A slewing bearing is filled with balls through a radial hole in its inner ring. This piece closes the hole afterwards and lets grease in. Radii count from the bearing's axis.

- The hole is 11 mm across and runs from the ring's bore at radius 40 out to the raceway.
- Balls of 10 mm run past on a 73 mm radius, in the hole's mid-plane. They must not load or catch the piece.
- A 4 mm pin, parallel to the bearing's axis, stands 2.5 mm into the hole from below at radius 60 and must hold the piece in and stop it turning.
- A grease nipple with a 5.5 mm long M6 thread screws in from the bore. It stands 12.5 mm high and must stay outside radius 22, where cables pass.
- Needed: 300 a year.

The piece carries no ball load, so plain C45 turned from bar is enough. At 10.97 mm it slides into the 11 mm hole by hand.

It runs from radius 38 to 70. The 2 mm that stand into the bore give the nipple a seat clear of the ring, and the nipple ends at radius 25.5.

The outer end has a cross groove of 5 mm radius, set 0.4 mm deeper than the balls reach. Balls therefore pass without touching it. The groove only works in one direction, so the pin also has to clock the piece: a 4 mm cross hole at radius 60 receives it.

A 3 mm grease way runs along the middle from the M6 thread to the groove. The pin enters only 2.5 mm and ends 1.5 mm short of that way, so grease gets past.

The model, in FreeCAD:

```python
"""Filling plug. Its inner end, at radius 38, is z = 0; z runs outward, and y is parallel to the bearing's axis."""

import math
import FreeCAD as App
import Part
from FreeCAD import Vector

PITCH = {3: 0.5, 4: 0.7, 5: 0.8, 6: 1.0, 8: 1.25, 10: 1.5}
TAP_DRILL = {3: 2.5, 4: 3.3, 5: 4.2, 6: 5.0, 8: 6.8, 10: 8.5}
DRILL_POINT = 140
LEAD = 0.5
RACE_D = 146
BALL_D = 10
PLUG_D, PLUG_START, PLUG_L, PLUG_RELIEF, PLUG_PIN_R, PLUG_PIN, GREASE_WAY, NIPPLE_THREAD = 11, 38, 32, 0.4, 60, (4, 16), 3, 8
DOWN = Vector(0, 0, -1)


def half_section(points):
    corners = [Vector(d / 2, 0, z) for d, z in points]
    return Part.Face(Part.makePolygon(corners + corners[:1]))


def point_length(d):
    return d / 2 / math.tan(math.radians(DRILL_POINT / 2))


def drill_depth(size, thread):
    return thread + 3 * PITCH[size]


def tapped(size, thread):
    """A blind tapped hole that runs down from the origin."""
    core, deep = TAP_DRILL[size], drill_depth(size, thread)
    hole = Part.makeCylinder(size / 2, thread, Vector(0, 0, 0), DOWN)
    drill = Part.makeCylinder(core / 2, deep, Vector(0, 0, 0), DOWN)
    point = Part.makeCone(core / 2, 0, point_length(core), Vector(0, 0, -deep), DOWN)
    return hole.multiFuse([drill, point]).removeSplitter()


PLUG = [
    (GREASE_WAY, 0),
    (PLUG_D - 0.03 - 2 * LEAD, 0),
    (PLUG_D - 0.03, LEAD),
    (PLUG_D - 0.03, PLUG_L - 0.2),
    (PLUG_D - 0.03 - 2 * 0.2, PLUG_L),
    (GREASE_WAY, PLUG_L),
]
PLUG_GROOVE = RACE_D / 2 - PLUG_RELIEF - PLUG_START

plug = half_section(PLUG).revolve(Vector(0, 0, 0), Vector(0, 0, 1), 360)
plug = plug.cut(tapped(6, NIPPLE_THREAD).rotated(Vector(0, 0, 0), Vector(1, 0, 0), 180))
# its share of the raceway is relieved and carries no load
plug = plug.cut(Part.makeCylinder(BALL_D / 2, 2 * PLUG_D, Vector(-PLUG_D, 0, PLUG_GROOVE), Vector(1, 0, 0)))
plug = plug.cut(Part.makeCylinder(PLUG_PIN[0] / 2, 2 * PLUG_D, Vector(0, -PLUG_D, PLUG_PIN_R - PLUG_START), Vector(0, 1, 0)))

result = plug.removeSplitter()
Part.show(result)
```
